- Holds a drone's tail boom in the rear end of its body, so that the tail can be taken off.
- Datum: the rear edge of the body shells, y 0, aft positive, in mm.
- Shells: about 48 across outside and 45.4 inside at the end, glued round the part. Seam strips inside them end at y -23 and leave 44 free ahead of that.
- Boom: carbon tube 32 in diameter. It runs forward to a frame at y -142 that steadies its end.
- Two M4 countersunk screws at y -11, each 45° to one side of straight down, thread into a bush inside the boom. They go in through 10 mm holes in the shells. They must pull out the play.
- Load: 45 N up or down, 710 behind the datum: 32 N m here, about 300 N on the part.
- Rain and sun.
- 40 a year, one each.

The boom must fit closely and still come out, so the socket is turned in 6061 with outside and bore cut in one chucking. The bore is 32.1 mm. The two screws from below draw the boom down against it and take up the 0.09 mm of play that is left after anodising.

The screws decide the thickness. Around them the collar is 45 mm across, a wall of 6.45 mm. Each head sinks 2 mm below the surface and still has 2.2 mm of straight hole under its cone. The collar is also the glue face for the shells.

Further forward, inside the seam strips, nothing but the boom needs support. There the sleeve thins to 36 mm outside and carries on for 28 mm. The 300 N spread over the full 56 mm of bore is only about 0.2 MPa.

A 48 mm flange, 6 mm thick, covers the shells' cut edge. Its 5 mm radius eases the step down to the boom.

Rain can creep into the bore, and there the carbon tube would corrode bare aluminium until the boom jams. So the part is anodised all over, bore included, about 0.01 mm thick, and the bore is greased whenever the boom goes in. The coat narrows the bore by only about 0.01 mm; any paint goes only on the flange, clear of the collar's glue face.

The part in OpenSCAD (millimetres):

```openscad
// Tail socket. Drawn along z: aft is +z, the shells' rear edge is at z 740, and +y points down.

$fn = 96;

BOND = 0.1;  // glue line, of a toughened methacrylate that stays elastic
SHELL_END = 740;
TAIL_BOLT_Y = 729;
TAIL_BOLT_LEAN = 45;
TAIL_BOLT_HEAD = 20.5;
SOCKET_Y = 690;
SOCKET_COLLAR_Y = 718;
SOCKET_D = 36;
SOCKET_BORE = 32.1;  // the bore as turned, before the part is anodised all over
SOCKET_FLANGE = 6;

SOCKET_END = SHELL_END + BOND + SOCKET_FLANGE;
SOCKET_COLLAR_D = 45;
SOCKET_FLANGE_D = 48;
SOCKET_NOSE_R = 5;

bore = SOCKET_BORE / 2;
sleeve = SOCKET_D / 2;
collar = SOCKET_COLLAR_D / 2;
flange = SOCKET_FLANGE_D / 2;
shoulder = SOCKET_END - SOCKET_FLANGE;

outside = [
    [sleeve, SOCKET_Y],
    [sleeve, SOCKET_COLLAR_Y],
    [collar, SOCKET_COLLAR_Y],
    [collar, shoulder],
    [flange, shoulder]
];
nose = [
    for (a = [0 : 3.75 : 90])
        [flange - SOCKET_NOSE_R + SOCKET_NOSE_R * cos(a),
         SOCKET_END - SOCKET_NOSE_R + SOCKET_NOSE_R * sin(a)]
];
inside = [
    [bore + 0.8, SOCKET_END],
    [bore, SOCKET_END - 0.8],
    [bore, SOCKET_Y]
];

// Places its children on the axis, with z pointing out along each tail bolt.
module tail_bolts() {
    for (side = [-1, 1])
        translate([0, 0, TAIL_BOLT_Y])
            rotate([0, 0, side * TAIL_BOLT_LEAN])
                rotate([-90, 0, 0])
                    children();
}

// Clearance hole and countersink, with z 0 where the cone begins.
module countersunk_hole() {
    rotate_extrude()
        polygon([[0, -5], [2.25, -5], [2.25, 0], [8.25, 6], [0, 6]]);
}

difference() {
    rotate_extrude()
        polygon(concat(outside, nose, inside));
    tail_bolts()
        translate([0, 0, TAIL_BOLT_HEAD - 2.25])
            countersunk_hole();
}
```
